- Locks a plug-in battery in a tool's handle and releases it when squeezed. One on each side of the pack: 100,000 a year.
- Datum: the handle's rim for height, up is plus; the pack's middle plane for distances outward.
- Handle: a ledge whose top is at +2.3. The way in reaches 24.1 mm outward and is 18.8 mm wide; the pocket above the ledge reaches 25.4 mm, up to +6.1.
- Pack, lower shell: a tapered socket 18 x 1.8 mm, from -22 down to -28, inner face at 22.1 mm. Just above it a recess in the shell's wall, 6.5 mm wide, reaches 25.5 mm outward.
- Pack, upper shell: a window 23.6 mm wide from 0 to -15.8, cut through the edge of a 2 mm deck. Below the window its edge ends at -20.5, 24.5 mm outward. From 20.5 to 22 mm outward the cut in the deck widens to 27.6 mm, to let the latch in from above.
- The pack's inner wall leaves 1.6 mm for movement inward.
- The pack is 26.5 mm out at its widest; nothing may stick out beyond that.
- Load: 50 N pull on each latch.
- It must click in by itself and last for thousands of changes.

A latch that springs back by itself saves a separate spring, so hook, button and spring are one moulding in acetal, which stands repeated bending.

The tail wedges in the socket. Between socket and button, 6.3 mm of bare 1.8 mm strip does the bending. To clear the ledge the hook moves 1.1 mm, 21 mm from that strip's middle: 0.05 rad, or 0.7 to 1 % of strain.

The hook is 1.3 mm high and catches 1.1 mm over 18 mm of width: 50 N gives 2.5 MPa. Its upper side is a ramp 2.5 mm long, so pushing the pack in moves it aside.

The pull must not drag the tail out of its socket. Ears reach 13.5 mm to each side, beyond the window, and bear under the deck at about 12 MPa; a small lug sits under the upper shell's lower edge.

The button's face ends 0.1 mm inside the pack's widest point. It is cored from behind to 2 mm, and two chevrons give grip.

The model, in FreeCAD:

```python
"""Latch. Its z points out of the pack's side, from the strip's inner face, 22.1 mm off the pack's middle plane; its y up the handle, from the rim."""

import math

import FreeCAD as App
import Part
from FreeCAD import Vector

FOOT = (51, 53)
FOOT_HEIGHT = 30
FOOT_WIDEST = -21
PACK_WALL = 2
BUTTON = (11.5, 15.5)
LATCH_Y = 22.1
LATCH_T = 1.8
LATCH_W = 18
LATCH_EAR = (13.5, 1.2)
HOOK = 1.3
HOOK_Z = 2.5
LATCH_ROOT = -22
LATCH_LUG = (3, 1.4)  # half width and height; the pack's top shuts it in


def prism(points, direction):
    return Part.Face(Part.makePolygon(points + points[:1])).extrude(direction)


def button(height, back, grow=0):
    """The lower part of an elliptic button, cut off flat at y = back."""
    center = Vector(0, 1 - 0.2, 0)
    rx, ry = BUTTON[0] + grow, BUTTON[1] + 1 + grow
    ellipse = Part.Ellipse(center + Vector(0, ry, 0), center - Vector(rx, 0, 0), center)
    start = math.acos((back - center.y) / ry)  # counted from the ellipse's top
    arc = Part.ArcOfEllipse(ellipse, start, 2 * math.pi - start)
    flat = Part.LineSegment(arc.EndPoint, arc.StartPoint)
    outline = Part.Wire([arc.toShape(), flat.toShape()])
    return Part.Face(outline).extrude(Vector(0, 0, height))


w, ear, floor = LATCH_W / 2, LATCH_EAR[0], PACK_WALL - FOOT_HEIGHT
face = FOOT[1] / 2 - LATCH_Y - 0.1

plate = Part.makeBox(LATCH_W, HOOK_Z + 3 - floor, LATCH_T, Vector(-w, floor, 0))

lug_y0, lug_y1 = LATCH_ROOT + 0.2, FOOT_WIDEST + 0.3
lug_x, lug_y = LATCH_LUG[0], (lug_y1 - lug_y0) / 2
draft = LATCH_LUG[1] * math.tan(math.radians(1))
# the wedge narrows along its y, which is then turned up to z
lug = Part.makeWedge(
    -lug_x, 0, -lug_y, -lug_y + draft, -lug_x + draft,
    lug_x, LATCH_LUG[1], lug_y, lug_y - draft, lug_x - draft,
)
lug.Placement = App.Placement(
    Vector(0, (lug_y0 + lug_y1) / 2, LATCH_T), App.Rotation(Vector(1, 0, 0), 90)
)

# ears that hang it under the pack's deck
ears = prism(
    [
        Vector(x, y, 0)
        for x, y in (
            (w, -18), (ear, -9), (ear, -PACK_WALL - 0.1),
            (-ear, -PACK_WALL - 0.1), (-ear, -9), (-w, -18),
        )
    ],
    Vector(0, 0, LATCH_EAR[1]),
)

hook = prism(
    [
        Vector(-w, HOOK_Z, LATCH_T),
        Vector(-w, HOOK_Z + 3, LATCH_T),
        Vector(-w, HOOK_Z + 0.5, LATCH_T + HOOK),
        Vector(-w, HOOK_Z, LATCH_T + HOOK),
    ],
    Vector(2 * w, 0, 0),
)

push = button(face, -0.2)
rim = [e for e in push.Edges if e.CenterOfMass.z > face - 0.01]
# the fillets' mitred corners can fail, depending on which edge leads
fillets = (push.makeFillet(0.6, edges) for edges in (rim, rim[::-1]))
push = next(solid for solid in fillets if solid.isValid())

latch = plate.fuse(lug).fuse(ears).fuse(push).fuse(hook)
latch = latch.cut(button(face - 2, -1.9, -1.7))  # cored from behind

for y, span in ((-2.8, 6.8), (-7.8, 5.2)):
    chevron = prism(
        [
            Vector(0, y, face),
            Vector(-span, y - 4, face),
            Vector(-span, y - 5.2, face),
            Vector(0, y - 2.4, face),
            Vector(span, y - 5.2, face),
            Vector(span, y - 4, face),
        ],
        Vector(0, 0, -0.6),
    )
    latch = latch.cut(chevron)

result = latch.removeSplitter()
Part.show(result)
```
